- Joins a camera stand's post to the boom that carries the camera, and lets the boom be raised and lowered.
- Datum: the pivot; y runs along the post's end, x forward.
- Post: 32 mm tube at x = −78, its end at y = −2.
- The boom ends in a steel disc, 76 x 12, with a 28 mm shank that swings 18° either side of x.
- Each face of the disc has a friction ring, 76/56 x 2. A cover, 80 x 14, closes one side; an M10 screw and springs on the other side press the stack with 1,520 N.
- An 8 mm pin, 20 behind the pivot, ends the swing in the disc's slot.
- A rubber buffer with an M6 stud faces forward at (26, 90).
- Boom and camera ask about 11 N m; the hinge holds 25.
- Theatre use, wiped daily. One per stand, 50 a year.

The pivot lies 78 mm in front of the post, so the part is a round hinge housing with a socket beside it, not under it. That keeps 21 mm of solid metal between the two bores. It is milled from 6061, since friction seat, pivot and socket must be true to each other.

The housing has a radius of 55 mm round a 41 mm pocket, a 14 mm wall. The pocket opens forward over 48° up and down, wider than the swing, so the shank never touches and only the pin stops it.

The part is 44 mm thick. The wall behind the pocket is 15 mm, and 9 mm under the springs' 25 mm recess. The 8 mm stop pin is pressed 9 mm deep.

The socket is 32.2 mm wide and 42 mm deep, with two M6 set screws. A horn rises above the hinge to carry the buffer's M6 thread. Outer edges are rounded by 6 mm for wiping.

CAD program (build123d, mm):

```python
"""Top knuckle."""

from dataclasses import dataclass
from math import cos, hypot, radians, sin, tan
from build123d import *

PITCH = {2: 0.4, 2.5: 0.45, 3: 0.5, 4: 0.7, 5: 0.8, 6: 1, 8: 1.25, 10: 1.5, 12: 1.75, 16: 2}
CORE = {2: 1.6, 2.5: 2.05, 3: 2.5, 4: 3.3, 5: 4.2, 6: 5, 8: 6.8, 10: 8.5, 12: 10.2, 16: 14}
DRILL_POINT = 118
POLE = 32
POLE_FIT = 0.2
TONGUE_T = 12
PIVOT = 10
FRICTION_T = 2
EYE_D = 76
LINING_BORE = 56
SPRING_SEAT = (25, 6)
KNUCKLE_T, KNUCKLE_COVER, KNUCKLE_SOCKET = 44, 80, 42
STOP_R = 20
STOP_PIN = 8
STOP_PIN_IN = 9
SWING = 36
UPPER_LEAN = 9
UPPER_BEND = 7.5
TOP_SOCKET, TOP_DISC, BOOM_RANGE, BUFFER_AT = (-78, -44), 55, (-24, SWING - 24), (26, 90)
BOOM_RISE = 22.5
UP = (Align.CENTER, Align.CENTER, Align.MIN)
FLIP = Rot(180, 0, 0)


def polar(r, angle):
    return r * cos(radians(angle)), r * sin(radians(angle))


def facing(origin, way, x=None):
    """A place whose z points that way."""
    return Location(Plane(origin=origin, z_dir=way, x_dir=x))


def circle(r, z, n, start=0, down=False):
    """n places on a bolt circle."""
    return [Pos(*polar(r, start + 360 * k / n), z) * (FLIP if down else Location()) for k in range(n)]


def grid(xs, ys, z=0, down=False):
    return [Pos(x, y, z) * (FLIP if down else Location()) for x in xs for y in ys]


@dataclass(frozen=True)
class Holes:
    """Like holes; each place's z points out of the metal. kind: "drill", "ream" or "tap" (d is then the thread)."""

    places: list
    d: float
    depth: float
    kind: str = "drill"
    blind: bool = False
    sink: float = 0  # countersink, 90 degrees
    counter: tuple = ()  # counterbore: diameter, depth
    fine: float = 0  # pitch of a fine thread

    @property
    def pitch(self):
        return self.fine or PITCH.get(self.d, 0)

    @property
    def drill(self):
        return {"drill": self.d, "ream": round(20 * (self.d - 0.15)) / 20, "tap": self.d - self.fine if self.fine else CORE.get(self.d)}[self.kind]

    @property
    def drilled(self):
        """Depth of the drill's full diameter."""
        return self.depth + self.blind * {"drill": 0, "ream": 1, "tap": 2 * self.pitch}[self.kind]


def section(*points):
    """Half section of a round piece, on the XZ plane. A point is (radius, z), or (radius, z, chamfer)."""
    corners = []
    for before, point, after in zip(points[-1:] + points, points, points[1:] + points[:1]):
        at = Vector(*point[:2])
        corners += [at + (Vector(*n[:2]) - at).normalized() * point[2] for n in (before, after)] if len(point) > 2 else [at]
    return Plane.XZ * Face(Wire.make_polygon(corners))


def rounded(*points):
    """A flat outline. A point is (x, y), or (x, y, radius)."""
    face = Face(Wire.make_polygon([p[:2] for p in points]))
    for x, y, r in (p for p in points if len(p) > 2):
        face = face.fillet_2d(r, [face.vertices().sort_by_distance((x, y, 0))[0]])
    return face if face.normal_at().Z > 0 else -face


def bore(*groups):
    """Cuts holes in the piece that is being built."""
    for h in groups:
        points = [(0, 1)]
        if h.sink:
            points += [(h.sink / 2 + 1, 1), (h.d / 2, (h.d - h.sink) / 2)]
        elif h.counter:
            points += [(h.counter[0] / 2, 1), (h.counter[0] / 2, -h.counter[1]), (h.d / 2, -h.counter[1])]
        else:
            points += [(h.d / 2, 1)]
        if h.blind:
            points += [(h.d / 2, -h.depth)] + [(h.drill / 2, -h.depth), (h.drill / 2, -h.drilled)] * (h.kind != "drill")
            points += [(0, -h.drilled - h.drill / 2 / tan(radians(DRILL_POINT / 2)))]
        else:
            points += [(h.d / 2, -h.depth - 0.5), (0, -h.depth - 0.5)]
        cutter = Solid.revolve(section(*points), 360, Axis.Z)
        with Locations(*h.places):
            add(cutter, mode=Mode.SUBTRACT)


def ring(inside, outside, z0, z1, edge=0.0):
    """A plain ring with broken edges."""
    corners = [(inside / 2, z0), (outside / 2, z0), (outside / 2, z1), (inside / 2, z1)]
    with BuildPart() as part:
        revolve(section(*[(*c, edge) if edge else c for c in corners]), Axis.Z)
    return part.part


LINING_Z, POCKET_Z, POCKET_R = -TONGUE_T / 2 - FRICTION_T, -TONGUE_T / 2 - 1, KNUCKLE_COVER / 2 + 1
KNUCKLE_EDGE = 6
TOP_AIM = BOOM_RISE - UPPER_LEAN - UPPER_BEND


def pin_angle(aim, travel):
    return aim + sum(travel) / 2 + 180


def knuckle_holes(socket, aim, travel):
    back = -KNUCKLE_T / 2
    return [Holes([Pos(0, 0, POCKET_Z)], PIVOT + 0.05, POCKET_Z - back, "ream"),
            Holes(circle(STOP_R, POCKET_Z, 1, pin_angle(aim, travel)), STOP_PIN - 0.02, STOP_PIN_IN, "ream", blind=True),
            Holes(grid([socket[0]], (socket[1] + 13, socket[1] + 31), back, down=True), 6, (KNUCKLE_T - POLE) / 2 + 1, "tap")]


def socket_place(socket):
    return facing((*socket, 0), (0, -1, 0))


def top_knuckle_outline():
    """A round housing, with the post's socket and a horn behind it."""
    x, foot = TOP_SOCKET
    with BuildSketch() as outline:
        add(rounded((x - 25, foot, 7), (-20, foot), (BUFFER_AT[0], 30), (BUFFER_AT[0], 128, 9), (-56, 82, 150), (x - 25, 14, 70)))
        Circle(TOP_DISC)
        fillet([v for v in outline.vertices() if abs(hypot(v.X, v.Y) - TOP_DISC) < 0.01 and v.X < TOP_DISC - 1], 11)
    return outline.sketch


def top_knuckle_pocket():
    with BuildSketch() as pocket:
        Circle(POCKET_R)
        Polygon((0, 0), polar(90, TOP_AIM + BOOM_RANGE[0] - 30), (110, 0), polar(90, TOP_AIM + BOOM_RANGE[1] + 30), align=None)
    return pocket.sketch


def top_knuckle_holes():
    return knuckle_holes(TOP_SOCKET, TOP_AIM, BOOM_RANGE) + [Holes([facing((*BUFFER_AT, 0), (1, 0, 0))], 6, 10, "tap", blind=True)]


outline = top_knuckle_outline()
pocket = top_knuckle_pocket()
socket = TOP_SOCKET
holes = top_knuckle_holes()

with BuildPart() as part:
    extrude(outline, KNUCKLE_T / 2, both=True)
    fillet([e for face in part.faces().filter_by(Plane.XY) for e in face.outer_wire().edges()], KNUCKLE_EDGE)
    extrude(Plane.XY.offset(POCKET_Z) * pocket, KNUCKLE_T, mode=Mode.SUBTRACT)
    add(ring(LINING_BORE - 0.4, EYE_D + 0.4, LINING_Z, POCKET_Z), mode=Mode.SUBTRACT)
    with Locations((0, 0, -KNUCKLE_T / 2)):
        Cylinder(SPRING_SEAT[0] / 2, SPRING_SEAT[1], align=UP, mode=Mode.SUBTRACT)
    with Locations(socket_place(socket)):
        Hole((POLE + POLE_FIT) / 2, KNUCKLE_SOCKET)
    bore(*holes)

result = part.part
```
